Two steel ears on a derailleur's cage hold a sprung aluminium link between them; this pin is the axis it swings on. It must come out with spanners, so the return spring can be changed.

From the rear face of the rear ear, going forward:

- rear ear to 1.52 mm, hole 5.1 mm
- gap to 19.02 mm, with a link 16.8 mm long, anodised bore 5.00 mm, play 0.03 to 0.1 mm
- front ear to 20.54 mm, hole 4.1 mm
- a bought M4 lock nut in A4 stainless, 5 mm high, put on with anti-seize paste and tightened to 1.5 N·m

The cage's plate runs 7 mm from the axis. The load across the pin is about 200 N. Tightening must not pinch the link. Expect salt spray, and 50,000 a year.

The risk is a mechanic tightening the nut and locking the link. A shoulder prevents it: the 4.97 mm journal is 19.02 mm long and ends at the front ear, so the nut clamps only that ear against the shoulder. The ears keep their spacing whatever the torque.

Beyond the shoulder the pin steps to M4 for 8 mm. Ear and nut take 6.5 mm, so the thread passes right through the nut's locking ring. The rolled thread stops 1.1 mm short of the shoulder, inside the ear. Pin and nut are both stainless and can gall if run dry; the paste lets the nut come off again.

The head is an 8 mm hexagon, 3 mm high. Its corners reach 4.6 mm from the axis and clear the plate at 7 mm.

It is 304 stainless against salt, cold headed, with the journal ground for 0.03 mm of play. Even with 200 N at mid-span, bending is 200 × 17.5 / 4 / 12.05 = 73 MPa.

The part in FreeCAD (millimetres):

```python
"""Pivot bolt. The nut draws the front ear against the shoulder, so that the link stays free.

z = 0 is the rear face of the rear ear, and forward is -z.
"""

import FreeCAD as App
import Part
from FreeCAD import Vector
from math import cos, pi, sin

SHEET = 1.52  # stock strip
JOURNAL = 4.97
EAR_GAP = 8  # half of this is the x of the front ear's rear face
REAR_EAR_X = -13.5  # the rear ear's front face, on the same x
PIN_TAIL = 4  # the pin steps down to this in the front ear
HEX = 8
HEX_H = 3
PIVOT_THREAD = 8
PIVOT_L = SHEET + EAR_GAP / 2 - REAR_EAR_X


def turned(profile):
    """A profile (r, z) spun about z."""
    points = [Vector(r, 0, z) for r, z in profile]
    face = Part.Face(Part.makePolygon(points + points[:1]))
    return face.revolve(Vector(0, 0, 0), Vector(0, 0, 1), 360)


def shank(d, length):
    """The profile of a shank below z = 0, from its chamfered tip up."""
    return [(0, -length), (d * 0.4, -length), (d / 2, d / 10 - length), (d / 2, 0)]


def hex_head():
    """A hexagon head on z = 0, its corners turned down to a cone 0.4 below the top."""
    corner = HEX / 2 / cos(pi / 6)
    top = HEX / 2 - 0.1
    base = top + (corner - top) * HEX_H / 0.4  # the cone carried down to z = 0
    crown = turned([(0, 0), (base, 0), (top, HEX_H), (0, HEX_H)])
    points = [Vector(corner * cos(i * pi / 3), corner * sin(i * pi / 3), 0) for i in range(6)]
    hexagon = Part.Face(Part.makePolygon(points + points[:1]))
    return hexagon.extrude(Vector(0, 0, HEX_H)).common(crown)


profile = [(r, z - PIVOT_L) for r, z in shank(PIN_TAIL, PIVOT_THREAD)] + [
    (JOURNAL / 2, -PIVOT_L),
    (JOURNAL / 2, 0),
    (0, 0),
]

result = turned(profile).fuse(hex_head()).removeSplitter()
Part.show(result)
```
